Liquid dripping from the rotor of a bench centrifuge must not reach the motor below. A cover closes the gap between the fixed deck and the turning shaft. Heights are from the floor of the well round the motor.

- The deck has an upright round collar, 45 mm outside and 3.8 mm high.
- A 6 mm stem turns at 5,000 rpm on the axis. Its flange, 14 mm across, has its underside at 16.6 mm.
- Inside stand a bracket, 34 x 18 mm, up to 8 mm, and screw heads up to 10.1 mm within a radius of 10.5 mm. They sway with the motor and rise 1.5 mm when the rotor is pulled off.
- Outside, tube tips pass at a radius of 24 mm, 13 mm up. Keep 2 mm away.
- It must come off for service without tools.
- Water, detergent and some ethanol; 4 to 40 °C.
- 20,000 a year.

Rubber lets the cover hold itself. The bore is 44.4 mm on a 45 mm collar, a stretch of just over 1%, so it seals and pulls off by hand. To come right away, its top hole stretches by 40% over the flange, which rubber allows. EPDM stands water, detergent and ethanol. The piece is pressed in a mould that parts under its flange.

The shape is a cone about 1.8 mm thick, so drips run outward into the well. It rises to 14.5 mm, which leaves about 2 mm over the screw heads, more than the 1.5 mm they rise. The slope passes about 4 mm inside the path of the tube tips.

The top hole is 10 mm wide, 2 mm clear of the stem all round, so nothing rubs when the motor sways. A lip 0.7 mm high surrounds it and ends 1.4 mm below the turning flange. The flange reaches 1 mm beyond the lip, so what drips from it at rest lands on the cone. At 5,000 rpm its edge moves at 3.7 m/s and throws drops out over the cone, clear of the hole. The bore's lower edge is rounded to start over the collar.

CAD program (OpenSCAD, mm):

```openscad
// Motor cover. A rubber cone, on z = 0, stretched over the deck's collar.

$fn = 180;

COLLAR_R = 22.5;
COLLAR_H = 3.8;
COVER_R = 27.5;
COVER_TOP_R = 18.5;
COVER_H = 14.5;
COVER_T = 1.8;
COVER_HOLE_R = 5;
COVER_LIP = 0.7;      // the hub's flange overhangs the lip and slings drips clear
COVER_STRETCH = 0.3;

function xy(corner) = [corner[0], corner[1]];
function unit(v) = v / norm(v);

// The arc of radius r that rounds corner p between its neighbours a and b.
function rounded(a, p, b, r) =
    let (
        u = unit(a - p),
        v = unit(b - p),
        half = acos(u * v) / 2,
        centre = p + unit(u + v) * r / sin(half),
        from = p + u * r / tan(half) - centre,
        start = atan2(from[1], from[0]),
        sweep = (cross(u, v) < 0 ? 1 : -1) * (180 - 2 * half),
        steps = ceil(abs(sweep) / 4)
    )
    [for (i = [0 : steps]) centre + r * [cos(start + sweep * i / steps), sin(start + sweep * i / steps)]];

// A solid of revolution about z from [radius, z] corners; a third number rounds its corner.
module turned(profile) {
    n = len(profile);
    rotate_extrude()
        polygon([
            for (i = [0 : n - 1])
                let (corner = profile[i])
                each len(corner) == 3
                    ? rounded(xy(profile[(i + n - 1) % n]), xy(corner), xy(profile[(i + 1) % n]), corner[2])
                    : [corner]
        ]);
}

bore = COLLAR_R - COVER_STRETCH;

turned([
    [bore, 0, 0.6],
    [COVER_R, 0],
    [COVER_R, 1.6, 0.5],
    [COVER_R - 1, 1.9],
    [COVER_TOP_R, COVER_H - 1.3, 3],
    [COVER_HOLE_R + 1.3, COVER_H],
    [COVER_HOLE_R + 1, COVER_H + COVER_LIP],
    [COVER_HOLE_R, COVER_H + COVER_LIP],
    [COVER_HOLE_R, COVER_H - COVER_T],
    [COVER_TOP_R - 1, COVER_H - 1.2 - COVER_T, 1.2],
    [bore, COLLAR_H + 1]
]);
```
